This piece carries a ring-shaped force sensor on a robot's tool flange, as close to the wrist as it will go. Datum: the flange's face, z toward the robot.

The flange is 40 mm across and 8 mm thick, with four M5 threads on 31.5 mm, at 45° to x and y, and a 5 mm dowel at (0, 15.75) that stands out 2.5 mm. Above it are parts that don't turn: a 42 mm nose down to z = 14, and a 62 mm rim down to z = 18.5. Chips must be kept from the seal there.

The sensor's upper ring has its top at z = 14, a 58 mm bore, 82 mm outside and four M3 threads on 74 mm, also at 45°. A shell round it, 88 mm outside, ends at z = 17. A circuit board hangs below on two M3 screws at (±18, 0). The wrist can load all this with 11 N·m. 1,000 a year; foam dust.

The sensor's ring lies above the flange's face, so the adapter is shaped like a hat: the flange sits inside it and the ring outside. It is turned from 6061 and anodised black.

A 4 mm floor takes the M5 screws and the board's two threads. The dowel's hole is 3 mm deep and blind, so the dowel can't fall on the board. The hat's wall is 3 mm. Where it turns outward, inner and outer corners would come within 1.4 mm of each other; a 2 mm chamfer outside brings that neck to 2.8 mm. At 11 N·m the direct stress there is about 2.4 MPa. But a screw of the sensor's ring then pulls with up to 149 N, 14 mm outside the neck; spread over a quarter of the neck's round, that adds about 43 MPa in bending. The sum, some 46 MPa, is a sixth of the yield of 6061-T6.

A 57.96 mm spigot centres the sensor's ring, held by four countersunk M3. Above that, the inside steps out 1 mm clear of nose and rim. The outer edge rises to z = 21, so it laps round the fixed rim and keeps chips off the seal.

The part in OpenSCAD (millimetres):

```openscad
// Sensor adapter.

$fn = 96;
EPS = 0.01;

WRIST = 72;
LEAD_IN = 0.5;  // chamfer at seats and spigots
PLAY = 0.04;  // taken off a spigot's diameter
CLEAR_3 = 3.4;
CLEAR_5 = 5.5;
SINK_D = 6.8;  // countersink for ISO 10642, M3

PILOT = 2;  // how deep the spigot enters the sensor's ring
WRIST_UNIT_D = 42;
J6_FLANGE_D = 62;
J6_FLANGE = 6.5;
J6_NOSE = 11;
NECK_END = -47;

FLANGE_D = 40;
FLANGE_PCD = 31.5;
FLANGE_DOWEL = 5;
DOWEL_AT = [0, FLANGE_PCD / 2];
DOWEL_OUT = 2.5;
SHELL_TOP = 17;
SENSOR_TOP = 14;
// its rim laps round the J6 reducer's flange, and keeps chips off the seal
ADAPTER_D = 84;
ADAPTER_TOP = 21;
ADAPTER_T = 4;
ADAPTER_HAT_D = 46;
ADAPTER_GAP = 1;
ADAPTER_BORE_R = 8;
SENSOR_BORE = 58;
UPPER_RING_D = 82;
UPPER_PCD = 74;
LEGS = 4;
SENSOR_BOARD_HOLES = [[-18, 0], [18, 0]];
OVER_FLANGE = WRIST + NECK_END - J6_FLANGE - ADAPTER_GAP;
OVER_NOSE = WRIST + NECK_END - J6_NOSE - ADAPTER_GAP;

function point(corner) = [corner[0], corner[1]];
function toward(here, other, distance) = here + (other - here) * distance / norm(other - here);

// A half section from corners [r, z] or [r, z, chamfer].
function chamfered(corners) =
    let (n = len(corners))
    [for (i = [0 : n - 1])
        let (corner = corners[i], here = point(corner))
        each (len(corner) == 2
            ? [here]
            : [for (k = [i + n - 1, i + 1]) toward(here, point(corners[k % n]), corner[2])])];

module ring(pcd, number, start = 0) {
    for (k = [0 : number - 1])
        rotate([0, 0, start + 360 * k / number])
            translate([pcd / 2, 0, 0])
                children();
}

// A hole down from z = 0.
module drill(d, depth) {
    translate([0, 0, -depth])
        cylinder(d = d, h = depth + EPS);
}

// A countersunk hole down from z = 0.
module sink(d, sink_d, depth) {
    r = d / 2;
    sink_r = sink_d / 2;
    rotate_extrude()
        polygon([[0, EPS], [sink_r, EPS], [sink_r, 0], [r, r - sink_r], [r, -depth], [0, -depth]]);
}

module body() {
    hat_r = ADAPTER_HAT_D / 2;
    spigot_r = (SENSOR_BORE - PLAY) / 2;
    upper_r = UPPER_RING_D / 2 - 0.2;
    flange_r = J6_FLANGE_D / 2 + ADAPTER_GAP;
    nose_r = WRIST_UNIT_D / 2 + ADAPTER_GAP;

    rotate_extrude($fn = 192)
        polygon(chamfered([
            [ADAPTER_BORE_R, -ADAPTER_T],
            [hat_r, -ADAPTER_T, LEAD_IN],
            [hat_r, SENSOR_TOP - PILOT, 2],
            [spigot_r, SENSOR_TOP - PILOT, LEAD_IN],
            [spigot_r, SENSOR_TOP],
            [upper_r, SENSOR_TOP, LEAD_IN],
            [upper_r, SHELL_TOP],
            [ADAPTER_D / 2, SHELL_TOP],
            [ADAPTER_D / 2, ADAPTER_TOP, LEAD_IN],
            [flange_r, ADAPTER_TOP, LEAD_IN],
            [flange_r, OVER_FLANGE],
            [nose_r, OVER_FLANGE, LEAD_IN],
            [nose_r, OVER_NOSE],
            [FLANGE_D / 2, OVER_NOSE, LEAD_IN],
            [FLANGE_D / 2, 0],
            [ADAPTER_BORE_R, 0]
        ]));
}

difference() {
    body();

    // flange
    ring(FLANGE_PCD, 4, 45)
        drill(CLEAR_5, ADAPTER_T + EPS);

    // dowel: blind, so that the dowel can't drop on the board
    translate(DOWEL_AT)
        drill(FLANGE_DOWEL + 0.03, DOWEL_OUT + 0.5);

    // board
    for (at = SENSOR_BOARD_HOLES)
        translate(at)
            drill(3, ADAPTER_T + EPS);

    // ring
    translate([0, 0, ADAPTER_TOP])
        ring(UPPER_PCD, LEGS, 45)
            sink(CLEAR_3, SINK_D, ADAPTER_TOP - SENSOR_TOP + EPS);
}
```
